- Job: keeps two ball bearings in a rover's steered corner, and carries the stop pin and the magnet for the home switch.
- Datum: steering axis; z = 0 on the carrier's top face, where the plate lies.
- Bearings: 45 × 58 × 7 mm; the upper outer ring ends at z = −0.1.
- Carrier: four M3 screws come up at x, y = ±27 and reach z = 4.9.
- Above: a fixed 68 mm square flange at z = 5.9. Its 49 mm shoulder passes down through the plate. A curved slot in its underside, 3 mm deep, takes the stop pin, and the home switch looks down from it on radius 30, at 0°.
- Stop pin: 3 mm, 8 long, from z = 0.3 to 8.3, on radius 30, at 94° from +x.
- Magnet strip: 3 wide, 1.5 thick, on radius 30, from −58° to −3° between the centres of its round ends, facing up.
- Left- and right-handed corners need pin and magnet mirrored about the y axis.
- Load: 12 N m of steering torque on the pin, 400 N at z = 7.1.
- Dust and splashes. 40 a year, both hands together.

One plate serves both hands if it can be turned over, so it has a magnet groove in each face and a pin hole right through. Two 1.5 mm grooves in 5 mm leave a 2 mm web, and 5 mm leaves 0.9 mm of air under the fixed flange.

The outline is a 68 mm square with 7 mm corners, matching the flange above. The 54 mm bore clears the fixed shoulder by 2.5 mm all round and overlaps the bearing's outer ring by 2 mm.

Nothing here runs on the plate's edges, so outline and bore are laser-cut from 6061. The grooves are then milled, and pin hole and M3 threads are drilled and tapped in a jig. The threads are cut straight into the plate, with 4.9 mm engaged. At the stop, the pin presses its hole with 400 / (3 × 4.7) = 28 MPa on average. Its overhang raises this to about 190 MPa at the hole's upper edge, which 6061 still bears.

The part in build123d (millimetres):

```python
"""Bearing plate."""

import math
from build123d import *

STEER_OUT, STEER_IN = 63, 55  # degrees of steering from straight ahead, seen from above: outward is clockwise, inward anticlockwise
PLATE_W = 68
PLATE_R = 7
LOW_PLATE_T = 5
PLATE_SCREW_AT = 27
LOW_PLATE_BORE = 54
PIN_R = 30
PIN_D = 3
MAGNET_W, MAGNET_T, MAGNET_ANGLE = 3, 1.5, -STEER_IN / 2 - 3  # the strip lies under the switch over the whole inward range
PIN_ANGLE = (STEER_OUT - STEER_IN) / 2
DOWN = (Align.CENTER, Align.CENTER, Align.MAX)


def polar(r, angle):
    return r * math.cos(math.radians(angle)), r * math.sin(math.radians(angle))


def corners_of(x, y):
    return [(x, y), (-x, y), (-x, -y), (x, -y)]


def drill(d, depth):
    """A hole down from each current location."""
    Cylinder(d / 2, depth, align=DOWN, mode=Mode.SUBTRACT)


def arc_slot(r, middle, half_angle, width):
    with BuildSketch() as slot:
        with BuildLine(mode=Mode.PRIVATE) as way:
            CenterArc((0, 0), r, middle - half_angle, 2 * half_angle)
        SlotArc(way.edge(), width)
    return slot.sketch


def plate_outline():
    with BuildSketch() as outline:
        RectangleRounded(PLATE_W, PLATE_W, PLATE_R)
    return outline.sketch


with BuildPart() as plate:
    extrude(plate_outline(), LOW_PLATE_T)
    with Locations((0, 0, LOW_PLATE_T)):
        drill(LOW_PLATE_BORE, LOW_PLATE_T)
        with Locations(*corners_of(PLATE_SCREW_AT, PLATE_SCREW_AT)):
            drill(3, LOW_PLATE_T)
        with Locations(polar(PIN_R, 90 + PIN_ANGLE)):
            drill(PIN_D, LOW_PLATE_T)
    for z in (0, LOW_PLATE_T - MAGNET_T):  # a groove for the magnet in each face: the plate is turned over for the other hand
        with BuildSketch(Plane.XY.offset(z)):
            add(arc_slot(PIN_R, MAGNET_ANGLE, STEER_IN / 2, MAGNET_W))
        extrude(amount=MAGNET_T, mode=Mode.SUBTRACT)

result = plate.part
```
